- Shuts the aluminium case of a control module on a forestry machine, and keeps water out of it.
- The case's rim is 170 x 116 mm, with 4 mm corners. It has four M4 threads, 160 x 106 mm apart, 11 mm deep.
- An O-ring of 2 mm cord lies in the rim, inside the screws, and stands 0.5 mm proud. The lid must press it flush all round; it pushes back with an estimated 3 N per mm.
- A sheet-metal door closes 78 mm above the rim.
- Rain, mud, vibration; opened now and then for repair.
- Yearly need: 150.

A seal between screws 160 mm apart tries to bow the lid, so thickness is the real choice.

I take the lid as a beam, 116 mm wide, between the end screws, with both long runs of the seal pushing 6 N/mm together. At 8 mm it bows about 0.15 mm. So midway between the end screws the seal isn't pressed flush, and the lid as drawn misses that need. 0.35 mm of the 0.5 mm squeeze remains, 17% of the cord, which still shuts out rain and mud. To press the seal flush, the lid must become 12 mm thick: it then bows 0.15 x (8/12)³ = 0.04 mm, next to nothing on a 2 mm cord. That takes M4 x 20 screws, which again leave 8 mm for the thread, and the sensor cables that cross the lid must lie 4 mm further out; the door leaves room for both. At 4 mm the same push would bow it eight times as far, 1.2 mm. The seal slackens as the lid rises, so it would stop near 0.4 mm, but the 0.1 mm of squeeze then left is too little to trust. More screws could hold a thinner lid, but each is one more to undo.

The groove is in the case, so the lid stays a flat plate with no milling. It is laser-cut to the rim's outline from aluminium, like the case, so the two expand alike. Four 4.5 mm holes are then drilled. An M4 x 16 screw passes the 8 mm and has 8 mm left for the thread.

CAD program (build123d, mm):

```python
"""Module lid."""

import math
from build123d import *

MEDIUM = 8
CLEAR = {3: 3.4, 4: 4.5, 6: 6.6, 8: 9, 10: 11, 12: 13.5, 16: 17.5}
MODULE_SIZE = (170, 116, 44)
LID_PITCH = (160, 106)
Z = Vector(0, 0, 1)


def corners_of(pitch):
    return [(i * pitch[0] / 2, j * pitch[1] / 2) for i in (-1, 1) for j in (-1, 1)]


def outline(*corners):
    """A face through corners: (u, v) is sharp, (u, v, r) is rounded, (u, v, r, EYE) runs round that point."""
    points = [Vector(c[0], c[1]) for c in corners]
    sense = math.copysign(1, sum(a.cross(b).Z for a, b in zip(points, points[1:] + points[:1])))
    eyes = [sense * c[2] if len(c) > 3 else 0 for c in corners]
    sides = []
    for a, b, ra, rb in zip(points, points[1:] + points[:1], eyes, eyes[1:] + eyes[:1]):
        way = (b - a).normalized().rotate(Axis.Z, math.degrees(math.asin((ra - rb) / (b - a).length)))
        sides.append([a + way.cross(Z) * ra, b + way.cross(Z) * rb, way])
    for k, c in enumerate(corners):
        if len(c) == 3:
            back = c[2] * math.tan(math.radians(sides[k - 1][2].get_angle(sides[k][2])) / 2)
            sides[k - 1][1] -= sides[k - 1][2] * back
            sides[k][0] += sides[k][2] * back
    edges = []
    for (start, end, way), following in zip(sides, sides[1:] + sides[:1]):
        edges.append(Edge.make_line(start, end))
        if (following[0] - end).length > 1e-6:
            edges.append(Edge.make_tangent_arc(end, way, following[0]))
    face = Face(Wire(edges))
    return face if face.normal_at().Z > 0 else -face


def window(u0, u1, v0, v1, radius):
    return outline((u0, v0, radius), (u1, v0, radius), (u1, v1, radius), (u0, v1, radius))


def module_outline(wide=MODULE_SIZE[1]):
    return window(-MODULE_SIZE[0] / 2, MODULE_SIZE[0] / 2, -wide / 2, wide / 2, 4)


with BuildPart() as lid:
    extrude(module_outline(), MEDIUM)
    with Locations(*corners_of(LID_PITCH)):
        Hole(CLEAR[4] / 2)

result = lid.part
```
